The plastic body of a wheeled robot flares out at its foot into a wide skirt. The 3 mm shell is parted at both sides, and its rim needs support next to each seam. Radii count from the robot's upright axis, heights from the floor.

1. Hang from a deck whose underside is at 640 mm and whose edge is at radius 177. M4 screws come down through it at radii 122 and 158.
2. Follow the shell's inner face. The outer skin runs through (radius, height) 247, 267; 348, 304; 361, 342; 320, 379; 200, 440; and 180, 600, with rounded corners.
3. Take two M4 screws that come up square through the skirt's sloping underside, at radii 278 and 330.
4. Below 320 mm, keep outside radius 250, where the base's cover stands.
5. Carry 100 N down at the rim, when a child leans on it.

Forty are needed a year.

The load lies in one upright plane, from the deck out to the rim, so I make the rib a flat plate on edge. It is 6 mm aluminium 6061-T6, laser-cut to the curve and then drilled and tapped in its edges. The laser follows any outline, so a changed skirt costs only a new cutting file.

The outer edge runs 3.1 mm inside the skin, which leaves 0.1 mm to the shell. The inner edge is cut away to a band at least 36 mm wide up the body. There, 100 N at a lever of 185 mm gives 18.5 N m, and 18,500 / (6 x 36² / 6) = 14 MPa.

At the deck, the rib would tip about its inner corner at radius 112. The outer screw then carries about 510 N, which M4 takes easily. The lower two holes stand square to the 20 degree underside, so the screw heads lie flat on the shell.

CAD program (FreeCAD, mm):

```python
"""Skirt rib."""

import math
import FreeCAD as App
import Part
from FreeCAD import Vector

PITCH = {2: 0.4, 2.5: 0.45, 3: 0.5, 4: 0.7, 5: 0.8, 6: 1.0, 8: 1.25}
DRILL_POINT = 118
DECK_T = 6
WAIST_Z = 640
WALL = 3
TORSO_R, TORSO_TOP = 180, 1005
TORSO_OUTLINE = [(247, 258, 0), (247, 267, 4), (348, 304, 12), (361, 342, 14), (320, 379, 25), (200, 440, 45), (TORSO_R, 600, 400), (TORSO_R, TORSO_TOP, 0)]
RIB_BOLTS_R = (122, 158)
RIB_SCREWS_R = (278, 330)
RIB_INSIDE = [(262, TORSO_OUTLINE[0][1], 0), (262, 338, 20), (166, 412, 50), (134, 590, 60), (112, 625, 10), (112, WAIST_Z + 1, 0)]
DECK_R = TORSO_R - WALL - 0.1


def sin(degrees):
    return math.sin(math.radians(degrees))


def cos(degrees):
    return math.cos(math.radians(degrees))


def tan(degrees):
    return math.tan(math.radians(degrees))


def in_edge(points, along, size, depth=None):
    """Blind tapped holes in a plate's edge."""
    return [(Vector(x, y, 0), Vector(*along, 0), size, depth or 2 * size + 1) for x, y in points]


def core_depth(d, depth):
    """How deep the tap drill goes in a blind hole."""
    return depth + 3 * PITCH[d]


def drills(holes):
    """What these holes take out of a piece."""
    out = []
    for at, along, d, depth in holes:
        out.append(Part.makeCylinder(d / 2, depth + 1, at - along, along))
        r = (d - PITCH[d]) / 2
        core = core_depth(d, depth)
        out.append(Part.makeCylinder(r, core, at, along))
        out.append(Part.makeCone(r, 0, r / tan(DRILL_POINT / 2), at + along * core, along))
    return out


def blended(corners):
    """The face inside corners (x, y, blend radius)."""
    points = [Vector(x, y, 0) for x, y, _ in corners]
    edges, start, last = [], None, None
    for k, (p, (_, _, r)) in enumerate(zip(points, corners)):
        back = (points[k - 1] - p).normalize()
        on = (points[(k + 1) % len(points)] - p).normalize()
        half = back.getAngle(on) / 2
        a = p + back * (r / math.tan(half))
        b = p + on * (r / math.tan(half))
        if last is None:
            start = a
        else:
            edges.append(Part.LineSegment(last, a).toShape())
        if r:
            middle = p + (back + on).normalize() * (r / math.sin(half) - r)
            edges.append(Part.Arc(a, middle, b).toShape())
        last = b
    edges.append(Part.LineSegment(last, start).toShape())
    return Part.Face(Part.Wire(edges))


def inset_outline(outline, inset, low, high):
    """A rising outline (r, z, blend) moved inward and run on to the heights low and high, closed along the axis."""
    points = [Vector(r, z, 0) for r, z, _ in outline]
    ways = [(b - a).normalize() for a, b in zip(points, points[1:])]
    normals = [Vector(-w.y, w.x, 0) for w in ways]
    ends = [p + n * inset + w * ((z - p.y - n.y * inset) / w.y) for p, n, w, z in ((points[0], normals[0], ways[0], low), (points[-1], normals[-1], ways[-1], high))]
    corners = []
    for p, (_, _, r), a, b in zip(points[1:], outline[1:], normals, normals[1:]):
        q = p + (a + b) * (inset / (1 + a.dot(b)))
        corners.append((q.x, q.y, r - math.copysign(inset, a.cross(b).z)))
    return [(0, low, 0), (ends[0].x, low, 0), *corners, (ends[1].x, high, 0), (0, high, 0)]


UNDER_SLOPE = math.degrees(math.atan2(TORSO_OUTLINE[2][1] - TORSO_OUTLINE[1][1], TORSO_OUTLINE[2][0] - TORSO_OUTLINE[1][0]))


def under_skirt(r, inset):
    """A place (r, z) under the skirt, moved inward by inset."""
    z = TORSO_OUTLINE[1][1] + (r - TORSO_OUTLINE[1][0]) * tan(UNDER_SLOPE)
    return r - inset * sin(UNDER_SLOPE), z + inset * cos(UNDER_SLOPE)


def plate(outline, t, holes, window):
    flat = outline.cut(window).translated(Vector(0, 0, -t / 2)).extrude(Vector(0, 0, t))
    return flat.cut(drills(holes))


SKIRT_RIB_HOLES = (in_edge([(r, WAIST_Z) for r in RIB_BOLTS_R], (0, -1), 4, 11)
                   + in_edge([under_skirt(r, TORSO_R - DECK_R) for r in RIB_SCREWS_R], (-sin(UNDER_SLOPE), cos(UNDER_SLOPE)), 4))

# Drawn in radius and height; it hangs from the waist deck and carries the skirt's rim
skin = blended(inset_outline(TORSO_OUTLINE, TORSO_R - DECK_R, TORSO_OUTLINE[0][1], WAIST_Z))

result = plate(skin, DECK_T, SKIRT_RIB_HOLES, blended([(-1, RIB_INSIDE[0][1] - 1, 0), *RIB_INSIDE, (-1, RIB_INSIDE[-1][1], 0)]))
Part.show(result)
```
